A rocking catch sits in open seats in the back of a window handle's zinc lever, and this cover keeps it there. Positions are from the catch's axis. Its trunnions, 3.4 mm across and 12.4 mm long overall, bear on the cover 1.7 mm behind the axis, with up to about 35 N when the button is pressed while a hand leans on the lever.

Two cast pips, 2.2 mm across, stand 8.6 mm apart, 4 mm above the axis. The lever's back is flat, 16.6 mm wide and 3.2 mm behind the axis; the cover must not stand out of it. A bearing washer's edge comes down to 8.9 mm above the axis, and the catch's moving nose begins 4.3 mm below it. The place is greased but can be damp. One per handle makes 200,000 a year.

With 1.5 mm between the trunnions and the lever's back, the cover has to be thin and stiff. Stamped C45 strip, 1.2 mm thick, lies 0.3 mm below the surface. It is tempered and zinc plated.

The trunnions press 4 mm below the pips, so the plate bends across its two holes. There 9.2 mm of width remains: 35 x 4 / (9.2 x 1.2² / 6) = 63 MPa, far below yield.

The outline is a plain rectangle, 14 x 11.6 mm with 1 mm corners. It ends 0.3 mm short of the bearing washer and 1.3 mm short of the nose, and is wide enough to carry both trunnions over their full length. The holes are 2.4 mm, to drop over the pips before these are staked. They leave 1.5 mm to the edge, which a punch can pierce cleanly in this thickness.

The model, in OpenSCAD:

```openscad
// Catch cover.
//
// Y runs up the lever from the handle's pivot, and Z forward from the cover's back face.
// The catch's axis lies at Y = -17, Z = 2.9.

$fn = 96;

cover_w = 14;
cover_t = 1.2;
cover_top = -8.4;
cover_bottom = -20;
cover_r = 1;
pip_x = 4.3;
pip_y = -13;
pip_hole = 2.4;

eps = 0.01;

module cover() {
    translate([0, (cover_top + cover_bottom) / 2, 0])
        linear_extrude(cover_t)
            offset(r = cover_r)
                square([cover_w - 2 * cover_r, cover_top - cover_bottom - 2 * cover_r], center = true);
}

module pips() {
    for (x = [-pip_x, pip_x])
        translate([x, pip_y, -eps])
            cylinder(d = pip_hole, h = cover_t + 2 * eps);
}

difference() {
    cover();
    pips();
}
```
